Between two long slots, a mill's deck is a strip of 1.5 mm aluminium, 134 wide, held near its ends by posts 584 mm apart; two stiffeners must keep it from sagging onto a saddle that passes 3 mm below. Each lies on the strip 58.5 from the middle, over post screws (M4) at 80 and 664 mm from the front and studs (M4, standing 13.5 above the deck) at 226, 372 and 518. The table slides 15.5 above the deck, and its moving supports pass 71 from the middle. With chips, each stiffener carries about 9 N, its own weight included; make 120 a year.

Taken as hinged at the posts, the bare strip would sag about 3 mm under its own 3 N, which uses up the gap before any chips land. There is no room below it, so the stiffener goes on top, under the table.

A sawn aluminium bar, 15 wide and 10 high, is enough: 9 N spread over 584 mm bends it 5 x 9 x 584³ / (384 x 69,000 x 1,250) = 0.27 mm. With a nut on it, the 10 mm height stays within the studs' 13.5, which leaves 2 mm to the table. Its outer edge, 66 from the middle, clears the moving supports by 5 mm.

The bar is 600 long, 8 past each post screw. Five plain 4.5 mm holes, drilled in a jig, take two screws and three studs. Powder coat matches it to the deck.

The model, in build123d:

```python
"""Deck rib."""

from build123d import *

CLEARANCE = {3: 3.4, 4: 4.5, 5: 5.5, 6: 6.6}
UP = (0, 0, 1)


def span(size, middle=0):
    return middle - size / 2, middle + size / 2


DECK_RIB = (15, 10)
POST_Y, STUD_Y = (80, 664), (226, 372, 518)


def facing(point, way):
    return Plane(origin=point, z_dir=way).location


def block(x, y, z, mode=Mode.ADD):
    with Locations((sum(x) / 2, sum(y) / 2, sum(z) / 2)):
        Box(abs(x[1] - x[0]), abs(y[1] - y[0]), abs(z[1] - z[0]), mode=mode)


def turned(profile, points=((0, 0, 0),), way=UP, mode=Mode.ADD):
    """A body of revolution through (diameter, distance) at each point, along way."""
    corners = [(0, 0, profile[0][1])] * (profile[0][0] > 0) + [(d / 2, 0, h) for d, h in profile] + [(0, 0, profile[-1][1])] * (profile[-1][0] > 0)
    solid = Solid.revolve(Face(Wire.make_polygon(corners)), 360, Axis.Z)
    with Locations(*[facing(p, way) for p in points]):
        add(solid, mode=mode)


def rod(d, limits, points=((0, 0, 0),), way=UP, mode=Mode.ADD):
    turned([(d, limits[0]), (d, limits[1])], points, way, mode)


def drilled(points, way, d, depth):
    rod(d, (0, depth), points, way, Mode.SUBTRACT)


def cleared(points, way, m, depth):
    drilled(points, way, CLEARANCE[m], depth)


wide, high = DECK_RIB
with BuildPart() as rib:
    block(span(wide), (POST_Y[0] - 8, POST_Y[1] + 8), (0, high))
    cleared([(0, y, 0) for y in POST_Y + STUD_Y], UP, 4, high)

result = rib.part
```
